- One of two opposite sliding bolts that hold an underwater vehicle by its post. Together they are rated 10 t, so 49 kN on each.
- Datum: the post's axis and the top of the floor on which the dogs slide. The floor has a 168 mm hole for the post. Just under it a 164 mm throat guides the post's 160 mm body, so the post can stand 2 mm off the axis.
- Post: 110 mm neck under a 160 mm head. The hanging head's underside is 32 mm above the floor, with a recess 136 mm across and 6 mm deep. Above its rim the head is a cone, narrowing to 90 mm in 53 mm.
- The rising cone must push the dogs back by itself.
- A hanging vehicle must not be releasable, even by a wrong command.
- Actuator: M16 rod with a 20 mm thread, 16 mm above the floor. Its shoulder is 226 mm from the axis when shut; stroke 30 mm. A spring shuts it; oil opens it, with up to 8 kN.
- Guide: a bronze bridge screwed to the floor, from 122 to 198 mm from the axis. Its opening is 110.3 mm wide and 32.2 mm high, and holds the dog's tail down.
- Seawater; 20 a year.

The head sets the height: 32 mm of solid bar between floor and head. The nose stops 56 mm from the axis, 1 mm off the neck. Drawn back 30 mm, it clears the head's rim by 6 mm. From nose to rod that makes 170 mm.

The head bears just inside the floor's edge, so the dog hardly bends. With 110 mm of width, 49 kN on a 10 mm lever gives 26 MPa, and shear is 14 MPa. Stainless 316 is far stronger than that; I choose it for the sea, and mill it from bar.

Under the nose is a 45° bevel, 22 mm long. The rising cone is steeper, 33° from the axis, so it meets the bevel's upper edge and pushes the dog back there. On top of the nose stands a lip 5 mm high, inside the head's recess. While the vehicle hangs, the lip catches the rim, so the dog can't open until the vehicle is lifted. The lip is only 28 mm wide, because its corners must stay within the recess's 68 mm radius.

The lip is 7 mm thick, measured from the nose. At 10 mm its corners would lie 67.5 mm from the axis, which allows the post to be 0.5 mm off centre, and it can be 2 mm off. The rim could then land on the lip, and the dog would not be hooked and could be opened under load. At 7 mm, with the post 2 mm off, the corners lie 66.5 mm from the post's centre, 1.5 mm inside the recess. The actuator's 8 kN, 2.5 mm up the lip, gives 87 MPa at its root, which 316 bears.

The part in build123d (millimetres):

```python
"""Latch dog. The origin lies on the floor under the middle of the nose, 56 mm from the post's axis when shut; y runs away from the post. The post's cone meets the bevel's upper edge, and pushes the dog back against the actuator's spring. The lip stands inside the head's rim, so that a hanging vehicle can't be let go; it is thin enough to do so with the post 2 mm off its axis."""

import math
from build123d import *

def both(size):
    return -size, size


PITCH = {3: 0.5, 4: 0.7, 5: 0.8, 6: 1, 8: 1.25, 10: 1.5, 12: 1.75, 16: 2, 20: 2.5, 24: 3, 30: 3.5}
DOG = (110, 170, 32)
DOG_LIP = (28, 7, 5)
ADD = Mode.ADD
CUT = Mode.SUBTRACT


def closed(corners):
    """A face through corners, each a point or the start, middle and end of an arc."""
    edges = []
    for here, after in zip(corners, corners[1:] + corners[:1]):
        if len(here) == 3:
            edges.append(Edge.make_three_point_arc(*here))
        if (here[-1] - after[0]).length > 1e-6:
            edges.append(Edge.make_line(here[-1], after[0]))
    face = Face(Wire(edges))
    return face if face.normal_at().Z > 0 else -face


def outline(points):
    """A polygon of (u, v) or (u, v, corner radius)."""
    spots, corners = [Vector(p[0], p[1]) for p in points], []
    for k, spot in enumerate(spots):
        radius = points[k][2] if len(points[k]) > 2 else 0
        back, on = (spots[k - 1] - spot).normalized(), (spots[(k + 1) % len(spots)] - spot).normalized()
        half = math.acos(max(-1, min(1, back.dot(on)))) / 2
        if radius:
            leg = radius / math.tan(half)
            corners.append((spot + back * leg, spot + (back + on).normalized() * (radius / math.sin(half) - radius), spot + on * leg))
        else:
            corners.append((spot,))
    return closed(corners)


def rect(u0, u1, v0, v1, radius=0):
    return outline([(u0, v0, radius), (u1, v0, radius), (u1, v1, radius), (u0, v1, radius)])


def disc(diameter, centre=(0, 0)):
    return Face(Wire.make_circle(diameter / 2, Plane((*centre, 0))))


def prism(sketch, axis, start, end, mode=ADD):
    """Extrudes a sketch along x (drawn in y, z), y (drawn in x, z) or z (drawn in x, y)."""
    plane, way = {"x": (Plane.YZ, Vector(1, 0, 0)), "y": (Plane.XZ, Vector(0, 1, 0)), "z": (Plane.XY, Vector(0, 0, 1))}[axis]
    faces = [Pos(way * min(start, end)) * (plane * face) for face in (sketch if isinstance(sketch, list) else [sketch])]
    extrude(Sketch(faces), abs(end - start), dir=way, mode=mode)


def holes(points, diameter, axis, start, end):
    prism([disc(diameter, p) for p in points], axis, start, end, CUT)


def tapped(points, size, axis, mouth, end, fine=None):
    """Blind threads, with the core hole three pitches deeper."""
    pitch = fine or PITCH[size]
    holes(points, size, axis, mouth, end)
    holes(points, round(size - pitch, 2), axis, end, end + math.copysign(3 * pitch, end - mouth))


DOG_STUD_Z = DOG[2] / 2

(width, length, height), (lip, thick, rise) = DOG, DOG_LIP
with BuildPart() as dog:
    prism(outline([(0, height), (0, height - 10), (22, 0), (length, 0), (length, height)]), "x", *both(width / 2))
    prism(rect(0, thick, height, height + rise), "x", *both(lip / 2))
    tapped([(0, DOG_STUD_Z)], 16, "y", length, length - 24)

result = dog.part
```
